- Turns a screw's rotation into the pull that closes a digit of a prosthetic hand. Each hand has five; 500 a year.
- Datum: screw axis; x forward, and the pull pin's position as x = 0.
- Screw: M3 × 0.5, stainless steel, greased.
- Guide: a 7 mm bore in anodised aluminium with a 2.6 mm slot along one side.
- Pull: a forked link on a 2.02 mm pin, 9.5 mm from the axis, outside the slot. The link's fork is 2.6 mm wide, and the pin turns in this part.
- The link pulls forward with up to 190 N in motion and 490 N at rest.
- Stroke 18.2 mm. Stops allow the part to reach from x = −6 to x = 2.4 at the ends of the stroke.

The pull acts 9.5 mm off the screw, so it tries to tip the nut: its front goes down and its rear lifts toward the slot. The piston therefore keeps a full round land, 2 mm long, at the rear, which bears on the bore on both sides of the slot. Ahead of it the top is milled away to leave the fin.

Brass runs on greased steel without a liner. The piston is 6.94 mm across and 8 mm long, nearly all the room between the stops. That gives 16 turns of thread; 490 N spread over them is about 14 MPa.

The fin is 2.5 mm thick, with 0.1 mm of play in slot and fork, and keeps the nut from turning. A 1.6 mm radius runs along both sides of its root, but the pull bends the fin forward and stretches its rear edge. There, just above the land, 490 N on a 6 mm arm make about 200 MPa in a section of 2.5 × 6 mm. Half-hard brass yields at about 310 MPa, but the corner between fin and land is drawn sharp, and a crack could start in it. It must get a 1 mm radius, no wider than the fin, before the part is made; the slot leaves room for that. The pin hole is reamed to 2.07 mm. Piston, fin and hole are milled from one block, so no joint carries the pull.

The part in build123d (millimetres):

```python
"""Lead nut. A piston with an M3 thread; its fin stands in the housing's slot and carries the drag link's pin. The pull lifts its rear, which is a full round land."""

from build123d import *

LINK_PIN_RUN = 2.07
SPINDLE_D = 3
NUT_BORE = 7
NUT_PLAY = 0.06
NUT_FRONT = 2.3
NUT_REAR = -5.7
FIN_THICK = 2.5
FIN_PIN = 9.5
NUT_FLAT, FIN_ROOT, FIN_REAR = 1.6, 1.6, -3.7
FIN_SIDE = [(FIN_REAR, 0), (NUT_FRONT, 0), (NUT_FRONT, 11.8, 2.2), (-2.2, 11.8, 2.2), (FIN_REAR, 5)]
FAR = 150  # past everything that is cut
ALONG_ARM = Location(Plane((0, 0, 0), x_dir=(0, 0, 1), z_dir=(1, 0, 0)))


def outline(corners, plane=Plane.XY):
    """A polygon on a plane; a corner with a third number is rounded to that radius."""
    with BuildSketch(mode=Mode.PRIVATE) as sketch:
        Polygon(*[corner[:2] for corner in corners], align=None)
        for x, y, radius in (corner for corner in corners if len(corner) == 3):
            fillet(sketch.vertices().sort_by_distance((x, y, 0))[0], radius)
    face = sketch.sketch.face()
    return plane * (face if face.normal_at().Z > 0 else -face)


def slab(corners, width, mode=Mode.ADD):
    """A side outline, extruded equally to both sides."""
    extrude(outline(corners, Plane.XY.offset(-width / 2)), width, mode=mode)


def rod(place, diameter, start, end, mode=Mode.ADD):
    """A cylinder along the z of a place."""
    with Locations(place * Pos(0, 0, (start + end) / 2)):
        Cylinder(diameter / 2, abs(end - start), mode=mode)


def through(point, diameter):
    rod(Pos(Vector(point)), diameter, -FAR, FAR, Mode.SUBTRACT)


with BuildPart() as nut:
    rod(ALONG_ARM, NUT_BORE - NUT_PLAY, NUT_REAR, NUT_FRONT)
    for side in (-1, 1):
        extrude(outline([(NUT_FLAT, side * FIN_THICK / 2, FIN_ROOT), (NUT_FLAT, side * FAR), (FAR, side * FIN_THICK / 2)], Plane.YZ.offset(FIN_REAR)), FAR, mode=Mode.SUBTRACT)
    slab(FIN_SIDE, FIN_THICK)
    rod(ALONG_ARM, SPINDLE_D, -FAR, FAR, Mode.SUBTRACT)
    through((0, FIN_PIN), LINK_PIN_RUN)

result = nut.part
```
